A long hollow shaft carries a motor's turning through a robot's forearm to the gear that rolls the wrist. When the wrist is taken off, the shaft goes with it.

- Datum: the shaft's front end; distances run rearward.
- Front: a gear hub with a 45 mm bore, from 0 to 35 mm, and an 8 mm keyway. This joint stays tight.
- Rear: a pulley with a 45 mm bore, from 693 mm on, and an 8 mm keyway. The shaft must slide out of it by hand. Another hub begins at 744 mm.
- Inside runs a second tube, 32 mm across, at up to 3,755 rpm; it may bow by 0.4 mm.
- At 605 mm a 30 mm shaft crosses at a right angle, its axis 41 mm from this one.
- Torque 7.5 N m, 21 at peak; 3,900 rpm.
- 100 a year.

Room, not torque, sets the section. The crossing shaft leaves a radius of 41 - 15 = 26 mm, and the inner tube needs air round its bow. An outside of 48 mm keeps 2 mm from the one, and a bore of 37.1 mm keeps 2.6 mm from the other.

At 21 N m the shear in the full tube is 1.5 MPa. Speed matters more. Between its keys, 706 mm apart, such a steel tube would whirl near 14,800 rpm, almost four times its running speed. With so little air it must still run true, so it starts as cold-drawn C45 tube. Its ends are turned; then it is straightened, ground over its whole length and balanced.

The front seat is 45.02 mm, for a tight fit in the gear's hub. The rear one is 44.96 mm, and slides in the pulley on its key. The keys are flat, 8 x 5 x 25 mm, since a deeper seat would cut through: 1.2 mm of wall is left under them. The tube ends at 741 mm.

CAD program (FreeCAD, mm):

```python
"""Roll tube. z runs rearward and starts 160 mm ahead of the tube's front end, so the tube lies from z = 160 to 901."""

import FreeCAD as App
import Part
from FreeCAD import Vector

FOREARM_L = 1000
LEAD_IN = 0.6
PRESS = 0.02
SLIP = 0.04
BEARINGS = {"6013": (65, 100, 18), "6202": (15, 35, 11), "6204": (20, 47, 14), "6205": (25, 52, 15), "6207": (35, 72, 17),
            "61901": (12, 24, 6), "61906": (30, 47, 9), "61908": (40, 62, 12), "61912": (60, 85, 13)}

BULKHEAD = (-106, -86)
APEX = -235
PULLEY_4_Z = FOREARM_L + APEX - BULKHEAD[0]
PULLEY_5_Z = PULLEY_4_Z + 50
ROLL_BEARING, MIDDLE_BEARING = PULLEY_4_Z - BEARINGS["61912"][2], PULLEY_5_Z - BEARINGS["61908"][2]
ROLL_HUB = ROLL_BEARING - 5
BEND_HUB = MIDDLE_BEARING - 5
ROLL_TUBE = [(45, 160, 195), (48, 195, ROLL_HUB - 3), (45 - SLIP, ROLL_HUB - 3, BEND_HUB - 3)]
ROLL_TUBE_BORE = 37.1
ROLL_KEYS = ((45, 8, 5, 25, 2.8, 177), (45, 8, 5, 25, 2.8, PULLEY_4_Z + 12))  # d, w, h, length, sunk, z


def turned(points):
    """A turned shape, from corners (radius, z)."""
    corners = [Vector(r, 0, z) for r, z in points]
    face = Part.Face(Part.makePolygon(corners + corners[:1]))
    return face.revolve(Vector(0, 0, 0), Vector(0, 0, 1), 360)


def stepped(steps, edge=LEAD_IN):
    """The line (radius, z) along steps (diameter, from, to), with a lead-in on each outside corner."""
    line = []
    for k, (d, z0, z1) in enumerate(steps):
        free = [not 0 <= j < len(steps) or d - steps[j][0] > 3 * edge for j in (k - 1, k + 1)]
        line += [(d / 2 - edge, z0), (d / 2, z0 + edge)] if free[0] else [(d / 2, z0)]
        line += [(d / 2, z1 - edge), (d / 2 - edge, z1)] if free[1] else [(d / 2, z1)]
    return line


def keyseat(d, w, h, length, sunk, z):
    """The seat of a DIN 6885 A key, sunk so deep in a shaft of diameter d; z is its middle."""
    x, r = d / 2 - sunk, w / 2
    z0, z1 = z - length / 2 + r, z + length / 2 - r
    outline = Part.Wire([
        Part.LineSegment(Vector(x, r, z0), Vector(x, r, z1)).toShape(),
        Part.Arc(Vector(x, r, z1), Vector(x, 0, z1 + r), Vector(x, -r, z1)).toShape(),
        Part.LineSegment(Vector(x, -r, z1), Vector(x, -r, z0)).toShape(),
        Part.Arc(Vector(x, -r, z0), Vector(x, 0, z0 - r), Vector(x, r, z0)).toShape(),
    ])
    return Part.Face(outline).extrude(Vector(h, 0, 0))


def make_shaft(steps, keys, bore):
    part = turned(stepped(steps) + [(bore / 2, steps[-1][2]), (bore / 2, steps[0][1])])
    for key in keys:
        part = part.cut(keyseat(*key))
    return part


def pressed_ends(steps):
    """Steps whose front end is oversize for what is pressed on it."""
    return [(d + PRESS * (k == 0), a, b) for k, (d, a, b) in enumerate(steps)]


result = make_shaft(pressed_ends(ROLL_TUBE), ROLL_KEYS, ROLL_TUBE_BORE)
Part.show(result)
```
